- Shelf outside the left rail of a machine, on which a drag chain lies and rolls. Yearly need: 60.
- Datum: outward from the rail's centre line, rearward from the machine's front.
- Rail underside: reaches 55 mm out, with M4 threads 47.5 mm out at 112, 310, 510 and 750 mm.
- Posts below the rail reach 42 mm out.
- Chain: 60 mm wide, 63.2 mm over its pin ends, centred 106 mm out, lying level with the rail's underside. Its fixed end takes two M4 screws, 94 and 118 mm out, at 517 mm. The foot of its loop rolls between 135 and 460 mm.
- Cables rise through a 68 x 18 mm edged opening, 102 mm out, at 700 mm.
- The chain must not wander off outward.
- It carries only chain and cables.

The chain lies level with the rail's underside, so a flat sheet screwed up against that underside puts its top face at the right height with no packing.

It is 2 mm DC01, laser-cut with one bend. The outer edge turns up to 15 mm overall. That lip keeps the chain from wandering, with 7 mm of room beside its links and 5.4 mm beside their pin ends, and stiffens the 90 mm that overhangs the rail. Its end corners are rounded to 6 mm.

The inner edge starts 42.5 mm out, just clear of the posts. The tray runs from 90 to 770 mm, which supports the whole rolling range and leaves metal round the cable opening. Toward the lip the opening needs at least 6 mm, twice the sheet plus the bend's inner radius of 2 mm, or its edge pulls out of shape when the lip is folded. The lip's outer face therefore stands 145 mm out, which leaves 7 mm; at 142 mm, closer to the chain, only 4 mm would be left. Powder coating covers the cut edges.

The model, in build123d:

```python
"""Left chain tray."""

import itertools
from collections import namedtuple
from build123d import *

UP = (0, 0, 1)
RIGHT = (1, 0, 0)
BACK = (0, 1, 0)
CLEAR = {3: 3.4, 4: 4.5, 5: 5.5, 6: 6.6, 8: 9}
GROMMET = (68, 18)
RAIL_X = 580
TRAY_X, TRAY_Y, TRAY_T, TRAY_LIP, TRAY_HOLE, TRAY_SCREWS = (622.5, 725), (90, 770), 2, 15, 47.5, (112, 310, 510, 750)  # the lip stands 7 clear of the cable opening
Chain = namedtuple("Chain", "name width height pitch turns upper holes")
Y_CHAIN = Chain("Y", 60, 30, 39, 4, 11, (12, 23))
CHAIN_SCREW = 18
Y_CHAIN_X = 686
Y_CHAIN_BEND = 460
RISE_Y = 700
TRAY_GROMMET_X = 682


def pair(v, about=0):
    return about - v, about + v


def grid(xs, ys, zs):
    """Every point from the given coordinates; a single number stands for a list of one."""
    return list(itertools.product(*[v if hasattr(v, "__iter__") else [v] for v in (xs, ys, zs)]))


def facing(at, out):
    return Location(Plane(origin=at, x_dir=BACK if abs(Vector(out).X) > 0.9 else RIGHT, z_dir=out))


def holes(points, out, d, depth):
    with Locations(*[facing(p, out) for p in points]):
        Cylinder(d / 2, depth, align=(Align.CENTER, Align.CENTER, Align.MAX), mode=Mode.SUBTRACT)


def outline(plane, points, radius=0):
    """A polygon on a plane; a third number at a corner rounds it."""
    flat = [p[:2] for p in points]
    turn = sum(a[0] * b[1] - a[1] * b[0] for a, b in zip(flat, flat[1:] + flat[:1]))
    with BuildSketch(plane) as shape:
        Polygon(*(flat if turn > 0 else flat[::-1]), align=None)
        if radius:
            fillet(shape.vertices(), radius)
        for u, v, r in (p for p in points if len(p) == 3):
            fillet(shape.vertices().sort_by_distance((u, v, 0))[0], r)
    return shape.sketch


def slab(x, y, z, radius, mode=Mode.ADD):
    """A block with rounded upright edges."""
    extrude(outline(Plane.XY.offset(z[0]), [(x[0], y[0]), (x[1], y[0]), (x[1], y[1]), (x[0], y[1])], radius), z[1] - z[0], mode=mode)


def folded(plane, points, t, radius):
    """The section of a bent sheet: one face runs through the points, and the metal lies to their left."""
    radii, points = [(*p, radius)[2] for p in points], [Vector(*p[:2]) for p in points]
    runs = [(b - a).normalized() for a, b in zip(points, points[1:])]
    near, far = [], []
    for p, r, a, b in zip(points, radii, runs[:1] + runs, runs + runs[-1:]):
        q, turn = p + Vector(-a.Y - b.Y, a.X + b.X) * (t / (1 + a.dot(b))), round(a.cross(b).Z, 6)
        near.append((p.X, p.Y, r + t * (turn > 0)) if turn else (p.X, p.Y))
        far.append((q.X, q.Y, r + t * (turn < 0)) if turn else (q.X, q.Y))
    return outline(plane, near + far[::-1])


def grommet_hole(size, x, y, z):
    slab(pair(size[0] / 2, x), pair(size[1] / 2, y), z, 6, Mode.SUBTRACT)


side = -1

with BuildPart() as tray:
    shape = [(TRAY_X[0] - RAIL_X, -TRAY_T), (TRAY_X[1] - RAIL_X, -TRAY_T), (TRAY_X[1] - RAIL_X, TRAY_LIP - TRAY_T)]
    extrude(folded(Plane.XZ.offset(-TRAY_Y[1]), shape, TRAY_T, TRAY_T), TRAY_Y[1] - TRAY_Y[0])
    fillet(tray.edges().filter_by(Axis.X).group_by(Axis.Z)[-1], 6)
    holes(grid(TRAY_HOLE, TRAY_SCREWS, 0), UP, CLEAR[4], TRAY_T)
    holes(grid(pair(Y_CHAIN.holes[0], Y_CHAIN_X - RAIL_X), Y_CHAIN_BEND + Y_CHAIN.pitch + CHAIN_SCREW, 0), UP, CLEAR[4], TRAY_T)
    grommet_hole(GROMMET, TRAY_GROMMET_X - RAIL_X, RISE_Y, (-TRAY_T, 0))
    if side < 0:
        mirror(about=Plane.YZ, mode=Mode.REPLACE)

result = tray.part
```
